When a quadcopter's gripper snaps shut, this catch must hold a 1 mm cross rod without power and let it go when a cord is pulled. From the catch's pivot, the shut rod lies 4.8 mm to one side and 9.5 mm up, and its ends reach 15 mm either way from the middle. It arrives from below and pushes the catch aside. The pivots are two 2 mm pins on the gripper's base, with room for the catch from 12 to 14 mm off the middle. Notches in plates 10 to 11 mm off the middle stop it, their roofs 2.6 mm above the pivot and their floors 3.2 mm below it. They begin 4.5 mm beside the pivot, on the side away from the rod, and are open outward. The rod pulls down with 10 N. A 0.2 mm cord, 15.6 mm off the middle and 8.7 mm above the pivot, pulls away from the rod with up to 10 N over 3 mm. A 3 x 1 mm magnet in the base, 6 mm straight above the pivot, draws it home. Ten a year.

Both ends of the rod need holding, so two arms, each 1.4 mm thick, are joined by a 3 mm bar, which also stops them in the notches. PA12 powder printing makes this bail in one piece, and both pivots are drilled 2.15 mm in one jig.

The noses are arcs of 9.7 mm about the pivot, passing 0.4 mm under the rod. The rod's force then points through the pivot and cannot open the catch. It is 10/cos 27° = 11.2 N, so with friction at 0.3 the cord needs 0.3 x 11.2 x 9.7/8.7 = 3.7 N of its 10 N. The sloping flank below each nose lets the rising rod push the catch aside.

A second magnet sits in one arm at the same 6 mm radius but 7 degrees off the first, so the pair keeps drawing the catch home. A small boss takes a screw that clamps the cord, which can thus be set to length.

The model, in build123d:

```python
"""Latch arm. A bail about Z, with an arm under each end of the cross rod. The pivot is the Z axis and the middle is z = 0; up is +Y, the rod lies toward -X and the cord toward -Z. The noses are arcs about the pivot, so the load can't turn it; their flanks are the lead-in."""

from math import cos, radians, sin
from build123d import *

PLAY = 0.3  # of a guide, pilot or bonded socket that is left as printed
CLAMP_PILOT = 1.1
CLAMP_BOSS = 2.9
CHEEK_Y = 10
CHEEK_T = 1
LATCH_Y = CHEEK_Y + CHEEK_T + 1 + PLAY
LATCH_T = 1.4
LATCH_R = 9.7  # it passes 0.4 under the cross rod
LATCH_SECTOR = (56, 126)
LATCH_BRIDGE = (6.5, 10, 3)  # radius, angle, diameter: it joins the two arms, and stops them in the cheeks' notches
LATCH_PIN = (1.5, 2, 2, 3.2, 0.5)  # knurled spigot, its length, journal, head, its height
LATCH_BORE = LATCH_PIN[2] + 0.15
MAGNET = (3, 1)
MAGNET_HOLE = MAGNET[0] + PLAY
MAGNET_R = 6
MAGNET_ANGLES = (83, 90)  # on the arm, on the base: unlike poles face, and the offset draws the arm home
CORD_CLAMP = (8.2, 105)
CORD_Y = LATCH_Y + LATCH_T + 1.8
UP = (Align.CENTER, Align.CENTER, Align.MIN)
CUT = Mode.SUBTRACT


def polar(r, angle, about=(0, 0)):
    return about[0] + r * cos(radians(angle)), about[1] + r * sin(radians(angle))


low, high = LATCH_SECTOR
bridge, bar = polar(*LATCH_BRIDGE[:2]), LATCH_BRIDGE[2]
with BuildPart() as arm:
    with BuildSketch(Plane.XY.offset(LATCH_Y), Plane.XY.offset(-LATCH_Y - LATCH_T)):
        with BuildLine():
            ThreePointArc(polar(LATCH_R, low), polar(LATCH_R, 90), polar(LATCH_R, high))
            Polyline(polar(LATCH_R, high), polar(2, 205), polar(2.5, -60), polar(bar / 2, -45, bridge), polar(bar / 2, 20, bridge), polar(LATCH_R, low))
        make_face()
        Circle(2.7)
        with Locations(bridge):
            Circle(bar / 2 + 0.2)
        Circle(LATCH_BORE / 2, mode=CUT)
        with Locations(polar(MAGNET_R, MAGNET_ANGLES[0])):
            Circle(MAGNET_HOLE / 2, mode=CUT)
    extrude(amount=LATCH_T, dir=(0, 0, 1))
    with Locations(bridge):
        Cylinder(bar / 2, 2 * LATCH_Y)
    with Locations((*polar(*CORD_CLAMP), -CORD_Y)):
        Cylinder(CLAMP_BOSS / 2, CORD_Y - LATCH_Y, align=UP)
        Cylinder(CLAMP_PILOT / 2, CORD_Y - LATCH_Y, align=UP, mode=CUT)

result = arm.part
```
